A forward camera weighing 23 g hangs under the nose of a delivery drone and must be set by hand up to 5° up or down, then stay there through vibration and hard landings of 3 g. It is 30 mm wide, 22 mm deep and 26 mm high, with an M2 thread in the centre of each side; the frame plate above it has two holes 18 mm apart across the craft, 1.5 mm ahead of the camera's centre, through which 2.2 mm tapping screws with heads 1.8 mm high go up into a cover. Ten brackets are needed a year.

The side threads make the camera its own hinge, so the bracket only has to be a channel that grips both sides. I laser-cut it from 1.5 mm 5052 aluminium and form both cheeks over a mandrel; no dedicated die is needed. The load is small: 23 g at 3 g is 0.7 N.

The channel is 30 mm wide inside, so the two M2 screws pull the cheeks onto the camera and hold its tilt by friction. Their holes lie 17.5 mm below the plate. The camera's top is then 4.5 mm down, while sheet and screw heads take 3.3 mm. The 1.2 mm left is enough for the tilt.

The strip is 20 mm wide. The cheeks are 29 mm high and end 1.5 mm above the camera's underside, with 4 mm corners. Two 2.4 mm holes in the top share the cover's screws, so the bracket adds no fasteners to the plate.

The part in CadQuery (millimetres):

```python
"""Camera bracket. z = 0 is its top."""

import cadquery as cq

TAP_CLEAR = 2.4
NOSE_SCREWS = [(-9, -85.5), (9, -85.5)]
NOSE_CAMERA, NOSE_CAMERA_Y, NOSE_CAMERA_DROP = (30, 22, 26), -84, 17.5
BRACKET_T, BRACKET_W, BRACKET_H, BRACKET_CORNER, BEND_R = 1.5, 20, 29, 4, 1.5
BRACKET_SCREWS = [(x, y - NOSE_CAMERA_Y) for x, y in NOSE_SCREWS]

half = NOSE_CAMERA[0] / 2
inside = (
    cq.Workplane("XY", origin=(0, 0, -BRACKET_H))
    .box(2 * half, BRACKET_W, BRACKET_H - BRACKET_T, centered=(True, True, False))
    .edges("|Y and >Z")
    .fillet(BEND_R)
)
bracket = (
    cq.Workplane("XY", origin=(0, 0, -BRACKET_H))
    .box(2 * (half + BRACKET_T), BRACKET_W, BRACKET_H, centered=(True, True, False))
    .edges("|Y and >Z")
    .fillet(BEND_R + BRACKET_T)
    .cut(inside)
    .edges("|X and <Z")
    .fillet(BRACKET_CORNER)
)
bracket = bracket.faces(">Z").workplane(origin=(0, 0, 0)).pushPoints(BRACKET_SCREWS).hole(TAP_CLEAR)
bracket = bracket.faces(">X").workplane(origin=(0, 0, -NOSE_CAMERA_DROP)).hole(TAP_CLEAR)

result = bracket
```
